A scraper in a pasta maker pivots on a fixed 6 mm rod and must be pressed on its roller. Design the spring for the right end; each machine has two scrapers, so 6,000 a year.

Measure from the rod's axis: y toward the scraper's edge, z toward the roller, x outward from the machine's middle.
- Anchor: a hole 1.6 mm across and 8 mm deep in the side frame, whose face is at x 82; the hole is at y −3.9, z 12.6. At the front scraper the frame is only 4 mm thick there, and the hole goes through into free room.
- Scraper's tail: a flat face at z −9, from y −3 to y −14, to be pushed toward −z.
- Scraper's ear: hooks over the rod at x 75.4 to 76.3 and reaches z 6.5.

Needed torque about the rod is about 100 N mm, and it should stay within a fifth while the scraper swings 8 degrees. Flour, crumbs and dry brushing; food is near.

A torsion spring round the rod needs no seat of its own. I coil it from stainless spring steel wire, 1.2 mm thick. At 100 N mm the bending stress is 32 × 100 / (π × 1.2³) = 590 MPa, moderate for spring wire.

The coil has a mean diameter of 8.4 mm, so its 7.2 mm bore is free on the rod and its outside stays clear of the tail's face. About 5.2 turns give 138 N mm per radian. Eight degrees then change the torque by 19 N mm, within the fifth allowed.

The coil starts at x 74, inside the ear. Its anchor leg rises 12.5 mm before it turns outward, passes well over the ear, and enters the frame's hole by 7 mm; at the front scraper its end stands 3 mm out behind the frame's 4 mm. Once fitted, the other leg slopes down to the tail and ends in a toe bent along x, which lies flat on the sheet about 10 mm from the rod.

The program draws the spring free, as it is made. Made with the toe just touching the tail, it would press with no torque at all. So the toe's leg stands 100 / 138 = 0.725 rad, or 42 degrees, further round the rod, toward −z and the scraper's edge. Bringing it back onto the tail as the scraper is hooked on winds the coil tighter: the bore shrinks from 7.2 to about 7.0 mm and stays free on the rod.

The part in FreeCAD (millimetres):

```python
"""Right-hand spring."""

from math import cos, radians, sin, sqrt

import FreeCAD as App
import Part
from FreeCAD import Vector


def polar(centre, radius, angle):
    return centre[0] + radius * cos(radians(angle)), centre[1] + radius * sin(radians(angle))


SCRAPER_DROP = 9
WIRE_D, COIL_R, COIL_PITCH, COILS, COIL_X, COIL_START, LEG_RISE = 1.2, 4.2, 1.3, 5, 74, 36, 21
HOOK_LEG = 12.5
HOOK_R = 2.5
HOOK_X = 89
TOE_X = 61
PRELOAD = 42  # degrees the toe's leg is wound back to reach the tail, for about 100 N mm
LEG_L = (SCRAPER_DROP - WIRE_D / 2 - COIL_R * cos(radians(LEG_RISE))) / sin(radians(LEG_RISE))
COIL_ANGLE = 360 * COILS + 90 + COIL_START - LEG_RISE - PRELOAD
HOOK, TOE = polar(polar((0, 0), COIL_R, COIL_START), HOOK_LEG, COIL_START + 90), polar(polar((0, 0), COIL_R, 270 + LEG_RISE + PRELOAD), LEG_L, 180 + LEG_RISE + PRELOAD)


def bent_wire(start, corner, end):
    """Edges of two straight legs at a right angle, joined by a bend of HOOK_R."""
    u = (start - corner).normalize()
    v = (end - corner).normalize()
    a = corner + u * HOOK_R
    b = corner + v * HOOK_R
    middle = corner + (u + v) * (HOOK_R * (1 - 1 / sqrt(2)))
    return [
        Part.makeLine(start, a),
        Part.Arc(a, middle, b).toShape(),
        Part.makeLine(b, end),
    ]


def make_right_hand_spring():
    """Hook, leg, coils, and the toe that presses the scraper's tail, in the scraper's coordinates; the shape is the free one, before the toe is wound back onto the tail."""
    hook = bent_wire(
        Vector(HOOK_X, *HOOK),
        Vector(COIL_X, *HOOK),
        Vector(COIL_X, *polar((0, 0), COIL_R, COIL_START)),
    )

    axis = Vector(-1, 0, 0)
    x_dir = Vector(0, *polar((0, 0), 1, COIL_START))
    around = App.Placement(Vector(COIL_X, 0, 0), App.Rotation(x_dir, axis.cross(x_dir), axis, "ZXY"))
    helix = Part.makeHelix(COIL_PITCH, COIL_PITCH * COIL_ANGLE / 360, COIL_R)
    helix.Placement = around
    coil = helix.Edges[0]

    end = coil.Vertexes[-1].Point
    toe = bent_wire(end, Vector(end.x, *TOE), Vector(TOE_X, *TOE))

    path = Part.Wire(hook + [coil] + toe)
    profile = Part.Wire(Part.makeCircle(WIRE_D / 2, Vector(HOOK_X, *HOOK), axis))
    return path.makePipeShell([profile], True, False)


result = make_right_hand_spring()
Part.show(result)
```
